A pool cleaner's propeller, 58 mm across, turns at 2,700 rpm between 18.5 and 37.5 mm above the flat roof of a motor box, with its screw head reaching 41 mm, and needs a part round it that lets at least 15 m³/h in from the sides, guides it upward through the blades and keeps a 12 mm test finger off them from the side and from above. The roof offers four 2.9 mm screw pilots at x ±36, y ±24 from the propeller's axis, and a removable bucket is lowered over the part, its chimney starting 36.5 mm above the roof with a bore of 66.5 mm. It works under chlorinated water; 30,000 a year.

Inlet, duct and guard can be one ABS moulding. The duct stands 1.3 to 1.5 mm off the blade tips, close enough to limit leakage back past them. Outside, it is just under 65 mm wide where the chimney drops over it, which leaves about 0.8 mm all round.

Below the duct, 24 ribs stand on a 3 mm foot ring. The slots between them are 16.5 mm high and 6.5 to 7.4 mm wide, together about 26 cm², nearly the area of the propeller's annulus. So the inlet hardly throttles the flow. A test finger's tapered tip goes in by up to 6.8 mm, but the duct's lower edge keeps it down, and it stays over 1 mm off the blades.

Over the propeller lie three rings and eight spokes, each 2 mm wide. Two rings, evenly spread, would leave radial gaps of 7.4 mm. Those stop a test finger's 12 mm shank, but its tapered tip goes in by 6.8 mm, and the blades turn only 7.4 mm below the guard's top: that leaves 0.6 mm, which tolerances and the shaft's end play can use up. With three rings, at mean radii of 10, 17 and 24 mm, the gaps are 5.2 mm at most, and the tip stops almost 4 mm short of the blades. The third ring costs a tenth of the guard's open area; about 18.5 cm² remain. The guard starts 0.9 mm above the screw head. Core and cavity meet on a cone between the ribs, so the slots need no slides. Four lobes reach out to the screws.

The part in CadQuery (millimetres):

```python
"""Vent tube. z runs up the propeller's axis; the top of the motor box's roof lies at z = 163.5."""

import math
import cadquery as cq

DRAFT = 0.6
SLOPE = math.tan(math.radians(DRAFT))
SIDES = (1, -1)
BOX_WALL = 3.5
ROOF_Z = 160
VENT_SCREWS = [(s * 36, t * 24) for s in SIDES for t in SIDES]
DUCT_R = 30.2

ROOF_TOP = ROOF_Z + BOX_WALL

foot = ROOF_TOP + 3
rib = cq.Solid.makeLoft(
    [
        cq.Wire.makePolygon(
            [
                cq.Vector(r, way * (1.15 - (z - foot) * SLOPE), z)
                for r, z in ((33.8, foot - 1), (37.2, foot - 1), (34.4, 192), (32, 192), (32, 183), (32.8, 183))
            ],
            close=True,
        )
        for way in SIDES
    ],
    True,
)
ribs = [rib.rotate(cq.Vector(0, 0, 0), cq.Vector(0, 0, 1), 7.5 + 360 * k / 24) for k in range(24)]

tube = (
    cq.Workplane("XZ")
    .polyline([(DUCT_R + 0.3, 183), (DUCT_R + 2.5, 183), (DUCT_R + 2.2, 207), (DUCT_R + 1.5, 208), (DUCT_R, 208)])
    .close()
    .revolve(360, (0, 0, 0), (0, 1, 0))
)

flange = cq.Workplane("XY", origin=(0, 0, ROOF_TOP)).circle(37.5).extrude(3)
for x, y in VENT_SCREWS:
    flange = flange.union(
        cq.Workplane("XY", origin=(x * 0.9, y * 0.9, ROOF_TOP))
        .slot2D(math.hypot(x, y) * 0.2 + 10, 10, math.degrees(math.atan2(y, x)))
        .extrude(3)
    )
flange = flange.cut(cq.Workplane("XY", origin=(0, 0, ROOF_TOP)).circle(33.85).extrude(3))
flange = flange.cut(cq.Workplane("XY", origin=(0, 0, ROOF_TOP)).pushPoints(VENT_SCREWS).circle(1.95).extrude(3))

# Finger guard over the propeller; its gaps, 5.2 mm at most, keep a test finger's tapered tip off the blades
guard = cq.Workplane("XY", origin=(0, 0, 205)).circle(4).extrude(3)
for r in (24, 17, 10):
    guard = guard.union(cq.Workplane("XY", origin=(0, 0, 205)).circle(r + 1).circle(r - 1).extrude(3))
for angle in (0, 45, 90, 135):
    guard = guard.union(
        cq.Workplane("XY", origin=(0, 0, 205))
        .transformed(rotate=(0, 0, angle))
        .rect(2 * DUCT_R + 1.5, 2)
        .extrude(3)
    )

result = tube.union(flange).union(cq.Workplane("XY").newObject(ribs)).union(guard)
```
